The backbone of a tractor mower, which also holds its gears in oil. Sizes are from the gear shaft's axis, midway between two drum spindles; x runs along the shaft.

- Spindles come up from below at x = ±400: 99.9 mm spigot, four M12 bolts at ±85 along and ±42 across, four 10 mm dowels at ±85 and ±22.
- Bearing blocks 110 mm wide stand on 8 mm pads whose undersides are 67 mm below the axis.
- Gear wheels sweep 127.2 mm across.
- An input housing enters from the rear at x = −625, on axis height: 80 mm spigot, four M10 screws on a 50 mm radius at 45 degrees.
- A 190 mm wide lid frame lies 71 mm above the axis.
- A 5 mm hood, 66 mm inside radius, wraps the input end; a plate closes the other at x = 553.
- Two draw arms on the front wall, x = ±341.5, each bring 3,350 N of lift from 415 mm ahead of that wall. Each stands on a 10 mm doubler, 150 mm long and 120 mm high, welded to the wall all round.
- Oil 30 mm deep, checked and drained through M20 sockets.
- 400 a year, outdoors.

The beam has to hold oil, locate the gears and carry the hitch, so I make it one folded channel of 5 mm S235 to which pads, hood and arms can be welded. Only the ends and top are then left to close.

It is 170 mm wide outside. The 160 mm inside leaves 16 mm beside the gear wheels. The floor lies 67 mm below the axis, 3.4 mm under the teeth, which keeps the channel to 143 mm deep. Both folds have a 5 mm inside radius.

At the input end the walls follow the hood's 66 mm curve and stop 5 mm lower, so that the hood's sheet finishes flush with their tops. The rear wall's opening is 81 mm, clear of the 80 mm spigot, which is left to a pad bored after welding.

The spindle holes are 100 mm, with 13.5 mm bolt holes and 10 mm dowel holes. The spindle and dowel holes are bored and reamed to size after welding, whose heat would pull them out of place: the spigots have only 0.1 mm of play. A 21 mm level hole sits 40 mm above the floor, so a 20 mm socket's lower edge holds 30 mm of oil. A second 21 mm hole drains the floor.

CAD program (CadQuery, mm):

```python
"""Beam. Heights are from the ground, with the gear shaft's axis at z = 520; the front is at +y."""

import cadquery as cq

CLEAR = {8: 9, 10: 11, 12: 13.5, 16: 17}  # ISO 273 clearance holes
DRUM_X = 400
INPUT_X = -625
AXIS_Z = 520
BEAM_Z, BEAM_W, BEAM_T, BEAM_END = 448, 170, 5, 553
NOSE_R, NOSE_END = 66, -595  # round the input wheel
FLOOR_Z, BEAM_TOP = BEAM_Z + BEAM_T, AXIS_Z + NOSE_R + BEAM_T
PLUG_HOLE = 21
DRAIN_AT = (0, 45)
LEVEL_AT = (120, FLOOR_Z + 40)
BLOCK_X = 85
BLOCK_BOLT_Y = 42
DOWEL_D = 10
DOWEL_Y = 22
DRUMS = [(-DRUM_X, 0), (DRUM_X, 0)]
DRUM_BOLTS, DOWELS = (
    [(x + a * BLOCK_X, b * y) for x, _ in DRUMS for a in (-1, 1) for b in (-1, 1)]
    for y in (BLOCK_BOLT_Y, DOWEL_Y)
)
HOUSING_D = 80
HOUSING_BOLT_R = 50
SPIGOT_D = 100


def trough(width, bottom, radius):
    """Block up to the beam's top, with its two long lower edges rounded."""
    return (
        cq.Workplane("XY", origin=(0, 0, bottom))
        .box(4 * DRUM_X, width, BEAM_TOP - bottom, centered=(True, True, False))
        .edges("|X and <Z")
        .fillet(radius)
    )


beam_side = (
    cq.Workplane("XZ")
    .moveTo(INPUT_X - NOSE_R, BEAM_Z)
    .lineTo(BEAM_END, BEAM_Z)
    .lineTo(BEAM_END, BEAM_TOP)
    .lineTo(NOSE_END, BEAM_TOP)
    .lineTo(NOSE_END, AXIS_Z + NOSE_R)
    .lineTo(INPUT_X, AXIS_Z + NOSE_R)
    .tangentArcPoint((-NOSE_R, -NOSE_R))
    .close()
    .extrude(BEAM_W, both=True)
)

input_holes = (
    cq.Workplane("XZ", origin=(INPUT_X, 0, AXIS_Z))
    .circle(HOUSING_D / 2 + 0.5)
    .extrude(BEAM_W)
    .polarArray(HOUSING_BOLT_R, 45, 360, 4)
    .circle(CLEAR[10] / 2)
    .extrude(BEAM_W)
)

level_hole = cq.Workplane("XZ").pushPoints([LEVEL_AT]).circle(PLUG_HOLE / 2).extrude(-BEAM_W)

floor_holes = (
    cq.Workplane("XY")
    .pushPoints(DRUMS)
    .circle(SPIGOT_D / 2)
    .extrude(FLOOR_Z)
    .pushPoints(DRUM_BOLTS)
    .circle(CLEAR[12] / 2)
    .extrude(FLOOR_Z)
    .pushPoints(DOWELS)
    .circle(DOWEL_D / 2)
    .extrude(FLOOR_Z)
    .pushPoints([DRAIN_AT])
    .circle(PLUG_HOLE / 2)
    .extrude(FLOOR_Z)
)

result = (
    trough(BEAM_W, BEAM_Z, 2 * BEAM_T)
    .cut(trough(BEAM_W - 2 * BEAM_T, FLOOR_Z, BEAM_T))
    .intersect(beam_side)
    .cut(input_holes)
    .cut(level_hole)
    .cut(floor_holes)
)
```
